A robot's lifting shaft rises out of an opening in the head's cover. Fingers and loose wires must not get from that opening to the belts and cables inside.

Datum: shaft axis, heights from the top of the shaft nut's bearing flange.

- Shaft 20 mm, with a stop collar 36 mm across that travels down to 9 mm. A 38 mm buffer ring stands below it.
- The flange is 72 mm across. On it are six screw heads, 7 mm wide and 4 mm high, on a 64 mm circle.
- The bracket round the flange lies at −6 mm, with one M4 thread 45 mm from the axis, midway between two of those heads.
- The cover's deck is at 115 to 117.5 mm, with a 44 mm opening.
- The shaft moves at up to 1,100 mm/s; nothing may touch it.
- Flame-retardant, indoors, up to 45 °C.
- 1,000 a year.

The simplest barrier is a closed tube from the nut up through the deck, with the shaft and its collar moving inside. It is 120 mm tall, so it ends 2.5 mm above the deck. Its bore is 40 mm at the top, where the collar passes with 2 mm all round, and the gap beside the bare shaft is 10 mm.

It is injection moulded in PC-ABS with a 1.6 mm wall. Bore and outside both widen downwards by about 1°, so the core draws out at the foot. That makes the bore 44.4 mm there, clear of the buffer. The top edge is rounded, so that nothing snags.

The foot is 56 mm across and fits inside the ring of screw heads with 0.5 mm to spare. A tail 20 mm wide runs out between two heads and ends in a cup that reaches down 6 mm to the bracket. One M4 screw there holds the guard, and the deck's opening steadies its top.

The tube keeps fingers from the belts, but not from the collar. A finger fits into the 10 mm gap, and the collar comes down past the rim with only 2 mm to spare, so it can crush or shear that finger. A tube that reached past the collar's highest place, 220 mm up, would cure this, but it would stand over 100 mm out of the deck and need a wider opening there. So the tube stays low, and the robot must run behind a guard door that stops it. The rim has no room for a warning, so the cover's designer is asked for one on each side of the cover, just below the opening: the sign for crushed hands, ISO 7010 W024, as a triangle with 25 mm sides. When the shaft's brake is released by hand, the door doesn't help, and only the sign keeps fingers out of the gap.

CAD program (CadQuery, mm):

```python
"""Shaft guard. A well from the cover's deck down to the ball nut, which shuts belts and wiring off from the shaft's opening.

The shaft's axis is at x = y = 0. The top of the nut's bearing flange, the brief's zero height, is at z = 273.
"""

import math
import cadquery as cq

DRAFT = 1.05
CLEAR = {2: 2.4, 3: 3.4, 4: 4.5, 5: 5.5, 6: 6.6, 8: 9}
PLATE_T = 2


def lean(height, angle=DRAFT):
    return abs(height) * math.tan(math.radians(angle))


SPOT_FACE_D = 10
SHUT_OFF = 3
NUT_FLANGE_T = 6
BRACKET_TOP = 267
WELL_BORE, WELL_WALL, WELL_LIP, WELL_Z, WELL_TOP = 40, 1.6, 0.7, BRACKET_TOP + NUT_FLANGE_T, 393  # the upper collar sinks into a closed well
WELL_FOOT_D, WELL_TAIL, WELL_SCREW_X = 56, 20, 45  # its foot lies between the heads of the ball nut's screws


def drafted(diameter, z0, z1, angle=DRAFT, x=0):
    """A round moulded pad or pocket that narrows from z0 to z1."""
    r = diameter / 2
    up = cq.Vector(0, 0, 1 if z1 > z0 else -1)
    cone = cq.Solid.makeCone(r, r - lean(z1 - z0, angle), abs(z1 - z0), cq.Vector(x, 0, z0), up)
    return cq.Workplane(obj=cone)


mouth, foot_top = WELL_BORE + 2 * WELL_WALL, WELL_Z + WELL_WALL
well_lean = 2 * lean(WELL_TOP - WELL_Z)

tail = (
    cq.Workplane("XY", origin=(WELL_SCREW_X / 2, 0, WELL_Z))
    .slot2D(WELL_SCREW_X + WELL_TAIL, WELL_TAIL)
    .extrude(WELL_WALL, taper=SHUT_OFF)
)
well_root = cq.selectors.BoxSelector(
    (-mouth / 2 - 3, -mouth / 2 - 3, foot_top - 0.1),
    (mouth / 2 + 3, mouth / 2 + 3, foot_top + 0.1),
    boundingbox=True,
)
spot_face = drafted(SPOT_FACE_D, foot_top, BRACKET_TOP + PLATE_T, SHUT_OFF, WELL_SCREW_X).edges("<Z").fillet(0.5)

guard = (
    drafted(mouth + well_lean, WELL_Z, WELL_TOP)
    .union(drafted(WELL_FOOT_D, WELL_Z, foot_top, SHUT_OFF))
    .union(tail)
    .edges(well_root)
    .fillet(0.8)
    .cut(drafted(WELL_BORE + well_lean, WELL_Z, WELL_TOP))
    .edges(">Z")
    .fillet(WELL_LIP)
    .union(drafted(SPOT_FACE_D + 2 * WELL_WALL, WELL_Z, BRACKET_TOP, SHUT_OFF, WELL_SCREW_X))
    .cut(spot_face)
    .cut(drafted(CLEAR[4] + 0.5, BRACKET_TOP + PLATE_T, BRACKET_TOP, SHUT_OFF, WELL_SCREW_X))
)

result = guard
```
